- The hard stop of a robot's elbow. It is fixed to the reducer's case and meets a plastic buffer at each end of the travel.
- Datum: the reducer's axis and its flange's outer face. The flange is 107 across; a neck 86 across rises from it.
- Two of the flange's M5 case screws, on radius 48 at ±22.5° from the stop's middle, may be lengthened. Midway between them is a reamed 6 mm hole, also on radius 48.
- The turning upper arm leaves a space 111 across up to height 7. Above that there is only a curved channel, from radius 42.5 to 55.5, with its floor at height 25.
- The buffers, 10 wide, fill the channel from height 8 to 25. At either end of travel a buffer's face stands 42° from the stop's middle.
- A runaway ends at 9.4 kN on one buffer. 40 a year.

The blow is 9.4 kN at radius 49, or 460 N m. Its line passes the pin by 13 mm, so it also tries to swing the block about the pin, with 125 N m. Friction under the two long case screws holds half of that at best. With the same room of 1 on both sides of the channel, the inner radius would be 43.5. The block would then turn by 0.8° until it bore on these screws, and could bend them. So the inner radius is 43.1. After 0.2° the block's far end rests on the neck, with up to 3.9 kN, before the screws are touched. The pin carries up to 13 kN, or 470 MPa, which a hardened 6 mm dowel takes in shear. The block is milled from C45 bar and plated.

It is a ring sector 84° long, so its ends meet the buffers at the right angles. It runs from radius 43.1 to 54.5, which clears the neck by 0.1, the channel's inner side by 0.6 and its outer side by 1. To keep the 0.1, the inside is milled in one clamping with the pin's hole, true to it within 0.05.

It is 24 high, 1 short of the channel's floor, so it covers 16 of the buffer's 17 mm. The screw heads need room in the same channel, so the middle is cut down to 15 over a width of 48. What remains is a horn at each end. The horn takes about 9/16 of the blow at a lever of 4.5 mm, some 140 MPa at its root, well within C45.

The model, in build123d:

```python
"""J3 stop block."""

import math
from typing import NamedTuple
from build123d import *

PITCH = {3: 0.5, 4: 0.7, 5: 0.8, 6: 1, 8: 1.25, 10: 1.5, 12: 1.75, 16: 2, 20: 1.5, 22: 1, 25: 1.5, 32: 1.5}
CLEARANCE = {3: 3.4, 4: 4.5, 5: 5.5, 6: 6.6, 8: 9, 10: 11, 12: 14}
HEAD = {3: 5.5, 4: 7, 5: 8.5, 6: 10, 8: 13, 10: 16, 12: 18}  # ISO 4762
COUNTERBORE = {3: 6.5, 4: 8, 5: 10, 6: 11, 8: 15, 10: 18, 12: 20}
CAP_HEAD = "ISO4762"
COUNTERSUNK = "ISO10642"
PLAY = 0.06  # in pilots too wide for the boring head, and in the second hole of a dowel
AXES = {"+X": (1, 0, 0), "-X": (-1, 0, 0), "+Y": (0, 1, 0), "-Y": (0, -1, 0), "+Z": (0, 0, 1), "-Z": (0, 0, -1)}


def facing(at, axis):
    """A place whose z axis points along the named axis."""
    return Location(Plane(at, x_dir=(0, 1, 0) if axis[1] == "X" else (1, 0, 0), z_dir=AXES[axis]))


def ring(place, pcd, count, start=None):
    """Places on a bolt circle; they straddle the x axis unless start is given."""
    first = 180 / count if start is None else start
    return [place * Rot(0, 0, first + k * 360 / count) * Pos(pcd / 2, 0, 0) for k in range(count)]


class Bolts(NamedTuple):
    """A screwed joint. Each seat lies on the tapped face with z toward the head, which bears grip above it."""

    name: str
    seats: list
    d: int
    length: float
    grip: float
    kind: str = CAP_HEAD
    through: float = 0  # thickness of the wall, if it is tapped right through
    hole: float = 0  # in the clamped piece, if wider than the medium fit
    fine: float = 0  # pitch, if not the usual one

    @property
    def pitch(self):
        return self.fine or PITCH[self.d]

    @property
    def clearance(self):
        return self.hole or CLEARANCE[self.d]

    @property
    def thread(self):
        return self.through or math.ceil(2 * (self.length - self.grip + 1.5 * self.pitch)) / 2

    @property
    def drilled(self):
        return self.through or self.thread + math.ceil(3.2 * self.pitch) / 2

    @property
    def copies(self):
        return [f"{self.name}-{k + 1}" for k in range(len(self.seats))]

    def seen_from(self, place):
        """The same joint in the coordinates of a piece that stands at place."""
        return self._replace(seats=[place.inverse() * seat for seat in self.seats])

    def placed(self, place):
        return self._replace(seats=[place * seat for seat in self.seats])


class Motor(NamedTuple):
    """An AC servo with shaft seal, brake and encoder; the flange's face is z = 0 and the shaft points up."""

    watts: int
    torque: float
    amps: float  # at that torque
    square: float
    flange: float
    pilot: float
    pcd: float
    screw: int
    screws: int
    shaft: float
    shaft_length: float
    key: tuple  # DIN 6885: width, height above the shaft, depth of the hub's keyway
    end_thread: int  # in the shaft's end
    lengths: tuple  # stator, brake, encoder
    socket: float  # height of the sockets on the +x side
    grams: tuple  # stator, winding, one bearing, rotor, brake, encoder

    def bolts(self, name, length, through=0):
        return Bolts(name, ring(facing((0, 0, 0), "-Z"), self.pcd, self.screws, 45), self.screw, length, self.flange, through=through)

    def end_bolt(self, name=""):
        """It clamps the web of a reducer's input on the shaft's end."""
        return Bolts(name, [Pos(0, 0, self.shaft_length)], self.end_thread, *END_SCREWS[self.end_thread])


MOTOR_750 = Motor(750, 2.39, 4.3, 80, 8, 70, 90, 6, 4, 19, 35, (6, 2.5, 2.8), 5, (72, 31, 25), 10, (650, 850, 70, 650, 520, 130))
MOTOR_400 = Motor(400, 1.27, 2.8, 60, 7, 50, 70, 5, 4, 14, 30, (5, 2, 2.3), 5, (65, 30, 24), 8, (380, 400, 30, 330, 320, 100))
END_SCREWS = {5: (12, 4), 3: (8, 3)}  # thread: length, web under the head


class Reducer(NamedTuple):
    """A reducer with its own output bearing; z = 0 is the input side of its flange and the output looks up."""

    kind: str
    ratio: int
    rated: float
    od: float
    flange: float
    body: float  # pilot on the input side
    neck: float  # on the output side
    depth: float
    height: float
    output: float
    output_t: float
    teeth: float  # diameter of the mesh
    shaft: float
    bore: float
    case_pcd: float
    output_pcd: float
    grams: tuple  # housing, bearing, output, input, disc or flexspline
    input_end: tuple = ()  # diameter, length outside the body, bolt circle: for a gear or pulley
    motor: Motor = None  # if one sits on the axis


J1 = Reducer("cycloidal reducer, hollow, angular-contact output bearings", 49, 120, 147, 12, 110, 110, 18, 26, 92, 15, 90, 44, 36, 133, 72, (1510, 170, 700, 265, 265), (54, 5, 45))
J2 = Reducer("cycloidal reducer, angular-contact output bearings", 121, 167, 145, 14, 120, 120, 30, 34, 98, 19, 92, 30, 19, 133, 74, (2280, 290, 1130, 320, 330), motor=MOTOR_750)
J3 = Reducer("strain wave reducer 25, crossed roller output", 100, 67, 107, 10, 86, 86, 22, 26, 68, 15, 63, 24, 14, 96, 50, (850, 125, 380, 170, 50), motor=MOTOR_400)


def case_bolts(name, unit, count, d, length, seat_on_top=False):
    face = facing((0, 0, unit.flange), "-Z") if seat_on_top else Location()
    return Bolts(name, ring(face, unit.case_pcd, count), d, length, unit.flange)


J2_CASE = case_bolts("J2 case screw", J2, 12, 6, 25)
J3_CASE = case_bolts("J3 case screw", J3, 8, 5, 20)


class Stop(NamedTuple):
    """A steel block between two buffers, in a channel that curves about the axis."""

    radius: float
    channel: float  # its width
    floor: float  # along the reducer's axis
    half_angle: float  # of the block
    buffer: tuple  # width, height, length

    @property
    def reach(self):
        """Degrees from a buffer's face to the centre of the channel's round end."""
        return math.degrees((self.buffer[2] - self.channel / 2) / self.radius)


STOPS = {J1: Stop(91, 24, -13, 14, (19, 12, 27)), J2: Stop(67, 15, 42, 32, (12, 19, 24)), J3: Stop(49, 13, 35, 42, (10, 17, 16))}
STOP_BLOCK_T, STOP_BLOCK_ROOM, STOP_DOWEL = 15, 1, (6, 20)


def stop_bolts(name, case, first, count):
    """The case screws that stay plain, and those that also hold the block."""
    plain = case._replace(seats=case.seats[:first] + case.seats[first + count :])
    return plain, case._replace(name=name, seats=case.seats[first : first + count], length=case.length + STOP_BLOCK_T, grip=case.grip + STOP_BLOCK_T)


(J2_PLAIN, J2_STOP), (J3_PLAIN, J3_STOP) = stop_bolts("J2 stop screw", J2_CASE, 8, 2), stop_bolts("J3 stop screw", J3_CASE, 0, 2)
NECK_GAP = 0.1  # so small that the reducer's neck stops a swinging block before its screws do


def outline(*corners):
    """A face from corners (x, y), or (x, y, radius) where one is rounded."""
    points, edges, ends = [Vector(c[0], c[1]) for c in corners], [], []
    for k, (corner, p) in enumerate(zip(corners, points)):
        radius = corner[2] if len(corner) > 2 else 0
        a, b = (points[k - 1] - p).normalized(), (points[(k + 1) % len(points)] - p).normalized()
        half = math.radians(a.get_angle(b)) / 2
        ends.append((p + a * radius / math.tan(half), p + b * radius / math.tan(half)))
        if radius:
            edges.append(Edge.make_three_point_arc(ends[k][0], p + (a + b).normalized() * (radius / math.sin(half) - radius), ends[k][1]))
    edges += [Edge.make_line(ends[k - 1][1], ends[k][0]) for k in range(len(ends)) if (ends[k - 1][1] - ends[k][0]).length > 1e-6]
    face = Face(Wire(edges))
    return face if face.normal_at().Z > 0 else -face


def oblong(width, height, radius=0, x=0, y=0):
    return outline(*[(x + i * width / 2, y + j * height / 2, radius) for i, j in ((-1, -1), (1, -1), (1, 1), (-1, 1))])


def sector(radius, width, start, end):
    """A part of a ring about the origin, with square ends at two angles."""
    inner, outer = [[Vector(radius + s * width / 2, 0).rotate(Axis.Z, angle) for angle in (start, (start + end) / 2, end)] for s in (-1, 1)]
    face = Face(Wire([Edge.make_three_point_arc(*inner), Edge.make_line(inner[2], outer[2]), Edge.make_three_point_arc(*outer), Edge.make_line(outer[0], inner[0])]))
    return face if face.normal_at().Z > 0 else -face


def prism(face, z0, z1, place=Location(), draft=0, edge=0):
    """The face drawn from z0 to z1 of a place; it narrows by draft, and its far edge is rounded."""
    with BuildPart() as body:
        start = Pos(0, 0, z0) * face
        extrude(start if z1 > z0 else -start, amount=abs(z1 - z0), taper=draft)
        if edge:
            fillet(body.faces().sort_by(Axis.Z)[-1 if z1 > z0 else 0].edges(), edge)
    return place * body.part


def spun(*corners, place=Location()):
    """A half section (radius, z), turned about the z axis of a place."""
    return place * Solid.revolve(Plane.XZ * outline(*corners), 360, Axis.Z)


def rod(d, z0, z1, place=Location()):
    return place * Pos(0, 0, min(z0, z1)) * Solid.make_cylinder(d / 2, abs(z1 - z0))


def cut(*bodies):
    add(list(bodies), mode=Mode.SUBTRACT)


def drill_clear(joint, sunk=0, start=0):
    """Clearance holes; sunk is the depth of the counterbore above the head's seat."""
    r, top = joint.clearance / 2, joint.grip
    if joint.kind == COUNTERSUNK:
        rim = 1.12 * joint.d + sunk
        mouth = [(r, top + sunk - rim + r), (rim, top + sunk), (0, top + sunk)]
    else:
        mouth = [(r, top), (COUNTERBORE[joint.d] / 2, top), (COUNTERBORE[joint.d] / 2, top + sunk), (0, top + sunk)] if sunk else [(r, top), (0, top)]
    hole = spun((0, start), (r, start), *mouth)
    cut(*[seat * hole for seat in joint.seats])


def stop_middle(joint):
    """The angle midway between the two screws of a block."""
    middle = joint.seats[0].position + joint.seats[1].position
    return math.degrees(math.atan2(middle.Y, middle.X))


STOP_BOLTS = {J2: J2_STOP, J3: J3_STOP}


def block_outline(unit):
    """A block is drawn about its own y axis."""
    stop = STOPS[unit]
    inner, outer = unit.neck / 2 + NECK_GAP, stop.radius + stop.channel / 2 - STOP_BLOCK_ROOM
    return sector((inner + outer) / 2, outer - inner, 90 - stop.half_angle, 90 + stop.half_angle)


def stop_place(unit):
    return Pos(0, 0, unit.flange) * Rot(0, 0, stop_middle(STOP_BOLTS[unit]) - 90)


def stop_pin(unit):
    return Pos(0, unit.case_pcd / 2, 0)


def block_sizes(unit):
    """A block's screws, half the gap between its horns, and its height."""
    joint = STOP_BOLTS[unit].seen_from(stop_place(unit))
    return joint, round(abs(joint.seats[0].position.X) + HEAD[joint.d] / 2 + 1), STOPS[unit].floor - STOP_BLOCK_ROOM - unit.flange


unit = J3

joint, half_gap, height = block_sizes(unit)
with BuildPart() as block:
    extrude(block_outline(unit), amount=height)
    cut(prism(oblong(2 * half_gap, 2 * unit.od), STOP_BLOCK_T, height))
    drill_clear(joint)
    cut(rod(STOP_DOWEL[0] + PLAY, 0, STOP_BLOCK_T, stop_pin(unit)))

result = block.part
```
